Seals a removable panel on a small rover's body against dust and splashed water (IP54). Each rover has two, so 400 a year.

- The panel is flat, 198 × 240 mm with 5 mm corners; datum at its middle.
- Under it are two side walls, 14 mm wide from x = ±99 inwards, and two flanges from y = ±120 in to y = ±100. The space inside must stay open.
- M2.5 screws pass at x = ±90, y = 0, ±78, ±111, and at x = 0, y = ±111.
- On every screw a steel ring, 6 mm outside and 1 mm high, sets the closed gap. The rings must not fall out when the panel is lifted off.
- The panel is thin sheet, so the sealing force must be low.

Thin sheet between screws up to 90 mm apart can't press solid rubber evenly, so this is soft closed-cell EPDM foam. At 1.5 mm thick it is squeezed by a third when the panel reaches the 1 mm rings. It is cut in one piece from self-adhesive sheet, so there are no corner joints to leak and it stays on the panel.

The frame matches what lies below: 14 mm wide at the sides and 20 mm at the ends, round a 170 × 200 mm opening with 5 mm corners.

The ring holes are 5.5 mm for 6 mm rings, so the foam grips each ring and nothing lies loose during service. At the side screws this leaves 2.25 mm of foam on the inside and 6.25 mm on the outside. The wide web keeps out water from the edge, and the narrow one holds the ring and stops what creeps in past the screw.

The part in OpenSCAD (millimetres):

```openscad
// Gasket.

$fn = 96;

BODY_W = 198;
BODY_L = 256;
BEVEL = 8;
FLANGE = 28;  // from an end wall's face to the edge of its flanges
PANEL_R = 5;
PANEL_L = BODY_L - 2 * BEVEL;
GASKET_T = 1.5;
STOP_HOLE = 5.5;
SCREW_X = 90;
END_SCREW_Y = 111;
SIDE_SCREW_Y = 78;
SIDE_SCREWS = [-END_SCREW_Y, -SIDE_SCREW_Y, 0, SIDE_SCREW_Y, END_SCREW_Y];
PANEL_SCREWS = concat(
    [for (x = [-SCREW_X, SCREW_X], y = SIDE_SCREWS) [x, y]],
    [[0, -END_SCREW_Y], [0, END_SCREW_Y]]
);
SIDE_T = 14;

module rounded_plate(width, length) {
    offset(r = PANEL_R)
        square([width - 2 * PANEL_R, length - 2 * PANEL_R], center = true);
}

module gasket() {
    linear_extrude(height = GASKET_T)
        difference() {
            rounded_plate(BODY_W, PANEL_L);
            rounded_plate(BODY_W - 2 * SIDE_T, BODY_L - 2 * FLANGE);
            for (p = PANEL_SCREWS)
                translate(p)
                    circle(d = STOP_HOLE);
        }
}

gasket();
```
